- Soft cover that gives a prosthetic forearm its form and hides the gap between wrist and socket.
- Datum: wrist seam, x toward the elbow.
- It is bonded over a rigid socket that begins at x = 100.5 and measures 63 mm across at x = 108, 72.6 at 150 and 77 at 205.
- Ahead of the socket it surrounds, without touching, a metal tube of 44 to 50 mm diameter. The tube should show for at least 35 mm behind the wrist.
- On the tube's back a guard covers the hand's emergency release. It reaches to x = 40.5, and its 3 mm pin runs on under the sleeve to x = 60. It must come off with the sleeve in place: lifted 6 mm, then drawn toward the wrist.
- Three countersunk M3 screws in the socket, at x = 108.9, must stay within reach. Seen along the arm they stand at 135°, 225° and 315° from the palm side, counted toward the thumb side.
- A 2.6 mm battery lead leaves the tube at x = 69 on the little-finger side, and must get out without being pinched.
- Leaned on and knocked, worn under clothes, dry.
- 30 a year.

Nothing structural rests on this part; it has to be soft, light and shaped like a forearm. I mould it in self-skinning foam, whose closed skin needs no cover. The wall is 6.8 mm throughout.

The form narrows to 71 mm across at x = 72 and swells to 91 mm at the elbow end. Inside it is therefore narrowest in the middle, so the mould's core is split and draws out at both ends. The bore leaves 0.1 mm round the socket for the bond.

The mouth is slanted and lies between about x = 37 and 61, so the tube shows all round. On the back it lies at about x = 44, clear of the release's guard, and the guard's pin, lifted 6 mm, still has 1.3 mm to the bore. On the little-finger side a slit 32 mm wide runs from the mouth back to x = 98. The battery lead leaves there with room to move, and the slit's inner corners are rounded by 10 mm against tearing.

Three 7 mm holes over the socket's screws are cut afterwards in a jig.

CAD program (CadQuery, mm):

```python
"""Forearm sleeve. Origin on the forearm's axis at the wrist seam, +X to the elbow; the palm side is -Y, the thumb side +Z."""

import math
import cadquery as cq

COLLAR_WIDTH = 3
TUBE_OUTSIDE = [(COLLAR_WIDTH, 25.2), (65, 22), (104, 22)]
BULKHEAD_T = 7.5
SLEEVE_ROWS, SLEEVE_END = [(30, 39), (72, 35.6), (108, 38.4), (150, 43.2), (212, 45.45)], 205  # x and radius: one arc through the first three points, then a tangent arc to each further one
SLEEVE_WALL, SLEEVE_MOUTH, SLEEVE_SLANT, SLEEVE_SLIT = 6.8, 49.5, (0.12, -0.3), (32, 98)
SOCKET_SCREWS = (135, 225, 315)
SOCKET_SCREW_R = 31.2


def around(x, radius, angle):
    """A point on a circle about the forearm's axis."""
    a = math.radians(angle)
    return cq.Vector(x, -radius * math.cos(a), radius * math.sin(a))


TUBE_END = TUBE_OUTSIDE[-1][0]
SOCKET_SCREW_X = TUBE_END + BULKHEAD_T - 2.6


def radial(x, radius, angles, d, depth):
    """Cutters for holes drilled towards the forearm's axis."""
    return [cq.Solid.makeCylinder(d / 2, depth, around(x, radius, a), around(0, 1, a) * -1) for a in angles]


def forearm(depth, first, last):
    """The forearm's form from x = first to last, so far under the sleeve's skin."""
    points = [(x, r - depth) for x, r in SLEEVE_ROWS]
    profile = cq.Workplane("XY").moveTo(*points[0]).threePointArc(points[1], points[2])
    for point in points[3:]:
        profile = profile.tangentArcPoint(point, relative=False)
    form = (
        profile.lineTo(points[-1][0], 0)
        .lineTo(points[0][0], 0)
        .close()
        .revolve(360, (0, 0, 0), (1, 0, 0))
    )
    return form.intersect(cq.Workplane("YZ", origin=(first, 0, 0)).circle(60).extrude(last - first))


def sleeve_openings():
    """The slanted mouth, and the slit underneath through which the battery lead leaves."""
    mouth = (
        cq.Workplane(cq.Plane(origin=(SLEEVE_MOUTH, 0, 0), normal=(1, *SLEEVE_SLANT)))
        .circle(50)
        .extrude(-45)
    )
    slit = (
        cq.Workplane("XY", origin=(SLEEVE_SLIT[1] - 40, 0, -20))
        .rect(80, SLEEVE_SLIT[0])
        .extrude(-30)
        .edges("|Z")
        .fillet(10)
    )
    return mouth.union(slit)


def sleeve_blank():
    first, last = SLEEVE_ROWS[0][0] + 2, SLEEVE_END
    return (
        forearm(0, first, last)
        .cut(forearm(SLEEVE_WALL, first - 1, last + 1))
        .cut(sleeve_openings())
    )


SLEEVE_HOLES = radial(SOCKET_SCREW_X, SOCKET_SCREW_R + SLEEVE_WALL + 1, SOCKET_SCREWS, 7, SLEEVE_WALL + 3)  # for the socket's screws

sleeve = sleeve_blank()
for hole in SLEEVE_HOLES:
    sleeve = sleeve.cut(hole)

result = sleeve
```
